- Job: closes off the live terminals behind the mains inlet of a rehabilitation robot, so that no finger reaches 230 V.
- Datum: the rear face of a steel cross beam, at the inlet's centre.
- In front: that beam, 80 mm high with 4 mm walls. It reaches 45 mm above the centre and 35 mm below. An earth stud sits on it 10 mm to one side and 12 mm below the centre, and must end up inside.
- Behind: the inlet's steel plate, 124 x 72 mm, held on its own posts 50 mm either side of the centre. Its inner face is 65 mm from the beam.
- The inlet's body is 27.5 mm wide and 47.5 mm high and reaches 21 mm in from that face.
- One 8 mm mains cable leaves upwards through an M20 x 1.5 gland, 24 mm across flats.
- Behind the plate, the cover's opening for the inlet is 80 mm wide and ends 34 mm above the centre.
- Indoors, under a cover. 60 a year.

The beam closes one end and the inlet's plate the other, so all I need is four walls. A piece of 60 x 60 x 4 mm box tube gives them with two saw cuts and no folding. Inside it is 52 mm square, which takes the 47.5 mm body with 2 mm to spare above and below.

I weld it to the beam, which also earths it. It is 64.5 mm long, so the plate pulls up on its posts and not on the tube. The 0.5 mm gap that remains is too small for a finger.

The gland's M20 thread is tapped straight into the top wall, where 4 mm gives 2.7 turns, enough for a cable that nothing pulls hard. It sits 20 mm from the beam. That keeps its hexagon clear of the weld and its thread clear of the inlet's body.

CAD program (CadQuery, mm):

```python
"""Inlet box. Welded to the rear cross beam and shut by the inlet's plate, it keeps fingers from the mains terminals.
y runs rearward from the robot's origin, so the beam's rear face is at y = 960; x and z start at the inlet's centre, and z is up."""

import cadquery as cq

BEAM_H = 80
BEAM_WALL = 4
AXLE_Y = (-545, 920)
INLET_Y = 1025
INLET_BOX = 60
INLET_GLAND_Y = 980


def box_tube(w, h, wall, start, end):
    plane = cq.Workplane("XZ", origin=(0, start, 0))
    outer = plane.rect(w, h).extrude(start - end).edges("|Y").fillet(2 * wall)
    inner = plane.rect(w - 2 * wall, h - 2 * wall).extrude(start - end).edges("|Y").fillet(wall)
    return outer.cut(inner)


box = box_tube(INLET_BOX, INLET_BOX, BEAM_WALL, AXLE_Y[1] + BEAM_H / 2, INLET_Y - 0.5)
gland = cq.Workplane("XY", origin=(0, INLET_GLAND_Y, INLET_BOX / 2)).circle(20 / 2).extrude(-BEAM_WALL)

result = box.cut(gland)
```
